The rear half of a robot's head shell covers the neck drive and should meet a low cable tray before the laser scanner does. Datum is the top of a sensor plate, on the neck's upright axis. The scanner, 73 mm across and 81 mm high, stands on the plate 62 mm forward, where a face shell also adjoins, 162 mm wide. Two M4 screws pass the plate 32 mm to each side and 2 mm behind the axis. The drive, 72 mm across, lies crosswise 69 mm below the plate, within 53 mm on each side. The head tilts back 40 degrees about it, over a fixed 102 mm collar whose rim is 111 mm below the plate. At most 115 mm above the plate is free. We build 20 a year.

Tilting back decides the lower rim. It rises toward the rear, and at 40 degrees still passes about 14 mm above the collar.

The shape is closed and curved, and only 20 are made, so it is printed from PA12 powder with a 2.6 mm wall and painted. The top lies 9 mm above the sensor plate, with a 7 mm edge radius. Two 13 mm bosses with 4 mm floors stand on the plate. The front edge takes half of a 75 mm hole, which leaves 1 mm round the scanner.

Two solid ears, printed on, end 103 mm above the plate. That is 22 mm higher than the scanner, so a flat obstacle from above meets them first. The price is a blind sector of about 15 degrees on each side, which I keep small by narrowing them upward. Each cheek has a slanted slot of 54 x 11 mm.

The part in CadQuery (millimetres):

```python
"""Helmet. The origin lies on the neck's upright axis, 1697 below the top of the sensor plate; z points up, and the face looks toward -y."""

import math
import cadquery as cq

CLEARANCE, COUNTERBORE = 4.5, 7.5  # for M4

PAD_TOP = 1693
SENSOR_PLATE_T = 4
HELMET_SCREWS = [(-32, 2), (32, 2)]
LIDAR_Y = -62


def section(x, y0, y1, z0, z1, n, mid):
    """The outline across X at x: y0 to y1 wide at height mid, z0 to z1 high. n: 2 an ellipse, 3 full, 6 nearly square."""
    y, half, edges = (y0 + y1) / 2, (y1 - y0) / 2, []
    turns = [k * math.pi / 400 for k in range(401)]
    rise = [abs(math.sin(t)) ** (2 / n) if 0 < k < 400 else 0 for k, t in enumerate(turns)]
    for high in (z1 - mid, z0 - mid):
        fine = [
            cq.Vector(x, y + half * math.copysign(abs(math.cos(t)) ** (2 / n), math.cos(t)), mid + high * r)
            for t, r in zip(turns, rise)
        ]
        run = [0]
        for a, b in zip(fine, fine[1:]):
            run.append(run[-1] + (b - a).Length)
        points, i = [fine[0]], 0
        for k in range(1, 12):
            s = run[-1] * k / 12
            while run[i + 1] <= s:
                i += 1
            points.append(fine[i] + (fine[i + 1] - fine[i]) * ((s - run[i]) / (run[i + 1] - run[i])))
        points.append(fine[-1])
        ways = [cq.Vector(0, 0, math.copysign(run[-1] / 12, way * high)) for way in (1, -1)]
        edges.append(cq.Edge.makeSpline(points, tangents=ways, parameters=list(range(13)), scale=False))
    return cq.Wire.assembleEdges(edges)


def rounded(s, depth):
    """Rows that close the end s flat, with an edge of radius depth."""
    x, y0, y1, z0, z1, n, mid = s
    out = []
    for f in (0.12, 0.2, 0.3, 0.4, 0.5, 0.6, 0.7, 0.8, 0.87, 0.93, 0.97, 0.99, 1):
        edge = depth * (1 - f)
        out.append((x - depth * (1 - math.sqrt(1 - f * f)), y0 + edge, y1 - edge, z0 + edge, z1 - edge, n, mid))
    return out


def even(rows):
    """Rows at even steps, on curves that pass through the given ones and never overshoot them: a loft through uneven sections bulges."""
    steps = [math.hypot(b[0] - a[0], max(abs(v - u) for u, v in zip(a[1:5], b[1:5]))) for a, b in zip(rows, rows[1:])]
    rates = [[(v - u) / h for u, v in zip(a, b)] for a, b, h in zip(rows, rows[1:], steps)]
    slopes = [
        rates[0],
        *([2 * p * q / (p + q) if p * q > 0 else 0 for p, q in zip(a, b)] for a, b in zip(rates, rates[1:])),
        rates[-1],
    ]
    out, count = [], min(max(round(sum(steps) / 15), 20), 40)
    for i in range(count):
        s, k = i * sum(steps) / (count - 1), 0
        while k < len(steps) - 1 and s > steps[k]:
            s, k = s - steps[k], k + 1
        t, h = s / steps[k], steps[k]
        out.append([
            (1 + 2 * t) * (1 - t) ** 2 * a + t * (1 - t) ** 2 * h * p + t * t * (3 - 2 * t) * b + t * t * (t - 1) * h * q
            for a, b, p, q in zip(rows[k], rows[k + 1], slopes[k], slopes[k + 1])
        ])
    return out


def laid(rows, wall, end):
    rows = [(*r, (r[3] + r[4]) / 2) for r in rows]
    if wall:
        def slope(k, i):
            a, b = rows[max(k - 1, 0)], rows[min(k + 1, len(rows) - 1)]
            return (b[i] - a[i]) / (b[0] - a[0])

        inner = [
            (r[0], *(r[i] + wall * math.hypot(1, slope(k, i)) * (1 if i % 2 else -1) for i in range(1, 5)), *r[5:])
            for k, r in enumerate(rows)
        ]
        rows = [(inner[0][0] - 1, *inner[0][1:]), *inner[1:]]
    if end:
        last = (rows[-1][0] - wall, *rows[-1][1:])
        rows = rows[:-1] + rounded(last, max(end - wall, 1))[::-1]
    return even(rows)


WALL, BOSS_D, BOSS_FLOOR = 2.6, 13, 4
FRONT = cq.Plane(origin=(0, 0, 0), xDir=(0, 0, 1), normal=(0, -1, 0))  # rows: height, the two sides, then how far forward they begin and end
HELMET = [(1568, -30, 30, 42, 104, 2.4), (1586, -53, 53, 2, 118, 2.4), (1615, -73, 73, -44, 125, 2.5), (1655, -82, 82, -56, 126, 2.8), (1685, -80, 80, -52, 121, 3.2), (1706, -74, 74, -44, 114, 3.5)]
HELMET_SEAM = LIDAR_Y
EAR = [(1660, 64, 79, -5, 58, 2.6), (1700, 66, 83, 20, 60, 2.6), (1725, 70, 83, 41, 64, 2.6), (1760, 73, 82, 52, 67, 2.5), (1800, 76, 81, 60, 68, 2.4)]


def body(rows, wall=0.0, end=None):
    """A smooth upright solid through rows (height, y0, y1, z0, z1, n), laid out on FRONT.
    end: the edge radius of the top; None cuts it square.
    With wall: the room inside, which runs past the open bottom."""
    place = cq.Location(FRONT)
    wires = [section(*r).moved(place) for r in laid(rows, wall, end)]
    return cq.Workplane(obj=cq.Solid.makeLoft(wires))


def helmet_skin(wall=0.0):
    return body(HELMET, wall, end=7)


top = PAD_TOP + SENSOR_PLATE_T
bosses = cq.Workplane("XY", origin=(0, 0, top)).pushPoints(HELMET_SCREWS).circle(BOSS_D / 2).extrude(7.5)

helmet = (
    helmet_skin()
    .cut(helmet_skin(WALL))
    .union(bosses)
    .copyWorkplane(cq.Workplane("XY", origin=(0, 0, top + 12)))
    .pushPoints(HELMET_SCREWS)
    .cboreHole(CLEARANCE, COUNTERBORE, 12 - BOSS_FLOOR, 12)
)
lidar = cq.Workplane("XY", origin=(0, LIDAR_Y, top)).circle(75 / 2).extrude(12)

# room for the neck
neck = (
    cq.Workplane("YZ")
    .polyline([(-74, 1555), (-64, 1590), (0, 1610), (70, 1644), (70, 1555)])
    .close()
    .extrude(100, both=True)
)

# the face, in front of the seam
face = cq.Workplane("XZ", origin=(0, HELMET_SEAM + 0.2, 1640)).rect(400, 400).extrude(200)

helmet = helmet.cut(lidar).cut(neck).cut(face)

ear = body(EAR).cut(helmet_skin(WALL / 2))
helmet = helmet.union(ear).union(ear.mirror("YZ"))

# the slanted slots in its cheeks
slots = cq.Workplane("YZ").pushPoints([(-28, 1626)]).slot2D(54, 11, 30).extrude(100, both=True)

result = helmet.cut(slots)
```
